Between the gear and the motor of a robot joint, a partition must carry the motor shaft's front bearing and keep gear grease out of the windings.

- All distances run from the gear ring's rear face towards the motor.
- Gear ring: 92 mm across, with a centring recess 70 mm wide and 2 mm deep.
- Motor shell: bore 70.06 mm, to be centred on the same axis.
- Eight M4 screws on an 84 mm circle clamp shell, partition and gear ring together.
- Bearing: 17 × 26 × 5 mm, lying from 2 to 7 mm.
- Lip seal: 23 mm outside, 3 mm wide, centred on the datum face.
- The windings, 53 to 66 mm across, begin at 6.5 mm.
- The gear pushes on the shaft with up to 100 N.
- The partition may be no wider than the gear ring.
- 320 a year.

Gear, bearing and motor must share one axis, so every centring diameter is turned in one chucking. The screw holes are drilled afterwards. Aluminium 6061 is light and strong enough, since the bearing load is small.

A step of 69.96 mm, 1.5 mm high, enters the gear's 70 mm recess. The clamped flange is 92 mm across and 4 mm thick. Behind it a 70 mm disc, another 1.5 mm, centres the motor shell. The disc ends at 5.5 mm and leaves 1 mm to the windings.

A 32 mm boss reaches to 7 mm, so that the bearing is held over its full width in a wall 3 mm thick. The bearing's seat is 26.02 mm and takes retaining compound. The seal's 23 mm bore leaves a 1.5 mm shoulder, which stops the bearing towards the gear. Eight 4.5 mm holes pass the screws.

The part in FreeCAD (millimetres):

```python
"""Large bearing plate. z = 0 is the gear ring's rear face, and the motor lies towards -z, so the brief's distances count downward."""

import math
import FreeCAD as App
import Part
from FreeCAD import Vector

LEAD_IN, EDGE = 0.5, 0.3
SLIP = 0.04
ROLLER_RING = 8  # crossed roller bearing: height of both rings
BALL_OD = 26
BALL_W = 5
LIP_OD = 23
CENTRED = 0.02
REGISTER = 2
PLATE_T = 4
PLATE_BOSS = 7


class Cartridge:
    """One size of joint."""

    def __init__(self, roller_bore, counts, gear_od, gear_pcd, gear_screw, stator):
        self.roller_bore = roller_bore
        self.counts = counts  # screws in the retainer, through the gear and through the hub
        self.gear_od = gear_od
        self.gear_pcd = gear_pcd
        self.gear_screw = gear_screw
        self.stator = stator  # diameter, stack, end winding, bore

    roller_od = property(lambda c: c.roller_bore + 2 * ROLLER_RING)
    register = property(lambda c: c.roller_od - 6)


LARGE = Cartridge(roller_bore=60, counts=(12, 8, 8), gear_od=92, gear_pcd=84, gear_screw=(4, 30), stator=(70, 18, 5, 51))
CLEAR = {2.5: 2.9, 3: 3.4, 4: 4.5, 5: 5.5, 6: 6.6, 8: 9, 12: 13}
DOWN = Vector(0, 0, -1)


def polar(r, angle, z=0):
    return Vector(r * math.cos(math.radians(angle)), r * math.sin(math.radians(angle)), z)


def circle_of(pcd, count, z=0, start=0):
    return [polar(pcd / 2, start + 360 * k / count, z) for k in range(count)]


def cleared(points, along, thread, depth):
    over = 1
    return [Part.makeCylinder(CLEAR[thread] / 2, depth + 2 * over, p - along * over, along) for p in points]


def stepped(top, steps, inside=False):
    """One side of a turned piece, (r, z) from the top down, from steps of (diameter, where it ends). Every outer corner has a lead-in."""
    points, z = [], top
    for d, end in steps:
        points, z = points + [(d / 2, z), (d / 2, end)], end
    out, sign = [], -1 if inside else 1
    for k, (r, z) in enumerate(points):
        beside = k + (1 if k % 2 else -1)
        drop = sign * (r - points[beside][0]) if 0 <= beside < len(points) else 1
        size = LEAD_IN if r > 15 else EDGE
        pair = [(r - sign * size, z), (r, z + (size if k % 2 else -size))]
        out += pair[::-1 if k % 2 else 1] if drop > size else [(r, z)]
    return out


def turned(top, outer, inner):
    return stepped(top, outer), stepped(top, inner, inside=True)


def half_section(profile):
    points = [Vector(r, 0, z) for r, z in profile[0] + profile[1][::-1]]
    return Part.Face(Part.makePolygon(points + points[:1]))


def gear_points(c, z):
    return circle_of(c.gear_pcd, c.counts[1], z, 180 / c.counts[1])


def bearing_plate_profile(c):
    return turned(REGISTER - 0.5, [(c.register - SLIP, 0), (c.gear_od, -PLATE_T), (c.stator[0], -PLATE_T - 1.5), (BALL_OD + 6, -PLATE_BOSS)],
                  [(LIP_OD, BALL_W - PLATE_BOSS), (BALL_OD + CENTRED, -PLATE_BOSS)])


def bearing_plate_holes(c):
    return cleared(gear_points(c, 0), DOWN, c.gear_screw[0], PLATE_T)


profile = bearing_plate_profile(LARGE)
holes = bearing_plate_holes(LARGE)

piece = half_section(profile).revolve(Vector(0, 0, 0), Vector(0, 0, 1), 360)

result = piece.cut(holes)
Part.show(result)
```
